A short plain bearing is needed to guide the piston rod of an air cylinder where it leaves the front cap.
- Rod: chromed steel, 15.83 mm, sliding 25.4 mm at 200 mm/s.
- Running play once fitted: 0.05 mm on diameter.
- Seat: a bored recess in the aluminium cap, 19.05 mm H6 before the cap is anodised and 7 mm deep, open toward the cylinder. Nothing may stand out of it, because a stop ring and the piston work just beyond.
- It must stay in place without any other fastener while the rod drags it both ways.
- Separate guides carry most of the side load; this bearing sees the remainder.
- Packed once with PTFE grease. It may be replaced together with the cap. 1,500 a year.

Greased bronze runs well on chrome and stands the odd side load, so I turn this from phosphor bronze bar. Bore and outside are finished in one chucking, which keeps them concentric; then the parted end is faced.

The outside is 19.10 mm, h6. It and the 19.05 H6 seat have 0.013 mm of tolerance each, so the press fit is 0.024 to 0.05 mm. That holds it without a shoulder or a screw: at a friction of 0.1 even the loosest fit grips with some 400 N, far more than a greased rod drags. The seat must be masked when the cap is anodised, because a coat 0.025 mm thick would close it by as much and tighten the fit to as much as 0.075 mm.

Pressing squeezes the bore. I expect it to close by 0.03 mm at the tightest fit, so it is made 15.91 and ends at 15.88, giving the 0.05 mm of play on a 15.83 rod. At the loosest fit it closes by only about 0.014 mm and the play is about 0.066 mm, a little more than asked; the rod still runs freely, and the separate guides keep it in line. The length is 7 mm, which fills the recess and ends flush. All edges are broken by 0.3 mm, so that it starts squarely in the press and doesn't scrape the rod's chrome.

The model, in CadQuery:

```python
"""Rod bushing."""

import cadquery as cq

EDGE = 0.3  # broken edges
ROD_D = 15.88
ROD_BUSH_OD, ROD_BUSH_L, ROD_BUSH_TIGHT = 19.05, 7, 0.05
ROD_BUSH_CLOSES = 0.03  # its bore shrinks this much when it is pressed in
bore = ROD_D + ROD_BUSH_CLOSES
outer = ROD_BUSH_OD + ROD_BUSH_TIGHT
length = ROD_BUSH_L

result = (
    cq.Workplane("XY")
    .circle(outer / 2)
    .circle(bore / 2)
    .extrude(length)
    .edges("%CIRCLE")
    .chamfer(EDGE)
)
```
